- Job: carries one wall of a robot's column across the welded floor stand.
- Datum: the middle of the stand. The part runs along x, centred at y = 98.4 mm.
- Its ends are welded to two side rails, 50.8 high, whose facing sides stand at x = ±174.2.
- A 6.35 mm deck plate lies on the side rails and on this part. On the deck, over the part's centreline, stands a column wall 203 long and 6.35 thick.
- Load: 8.6 kN downward, spread over the middle 203 mm. It is made up of the arm's weight and the 1,500 N m peak torque of its shoulder.
- Surroundings: paint mist and daily hosing.
- 600 a year.

The part is a short beam between two rails, so its length is the gap itself: 348.4 mm, sawn square at both ends. Square tube of 50.8 mm makes it level with the side rails, so the deck lies flat on all of them.

With the load spread over the middle 203 mm and the ends taken as simply supported, the bending moment is 8,600 × (348.4/4 − 203/8) = 530 N m. The tube has a 3 mm wall and a section modulus of about 8,200 mm³, which gives about 65 MPa. S235 yields at 235, and the welded ends lower the stress further.

An open channel would do for bending, but its inside would collect paint and water. The tube's ends are closed by the side rails. Mild steel welds without preparation, and one saw cut at each end is all the work there is.

The model, in build123d:

```python
"""Cross rail, drawn about its own middle, which lies at y = 98.4 from the middle of the stand."""

from build123d import *

class Sizes:
    """The named sizes of one piece or unit."""

    def __init__(self, **sizes):
        vars(self).update(sizes)


DECK = Sizes(x=450, y=600, t=6.35, vent=40, fixture=160)
RAIL = Sizes(size=50.8, wall=3, r=5, z=125)


def box_section(tube):
    with BuildSketch(Plane.YZ) as outline:
        RectangleRounded(tube.size, tube.size, tube.r)
        RectangleRounded(tube.size - 2 * tube.wall, tube.size - 2 * tube.wall, tube.r - tube.wall, mode=Mode.SUBTRACT)
    return outline.sketch


with BuildPart() as rail:
    extrude(box_section(RAIL), amount=DECK.x / 2 - RAIL.size, both=True)

result = rail.part
```
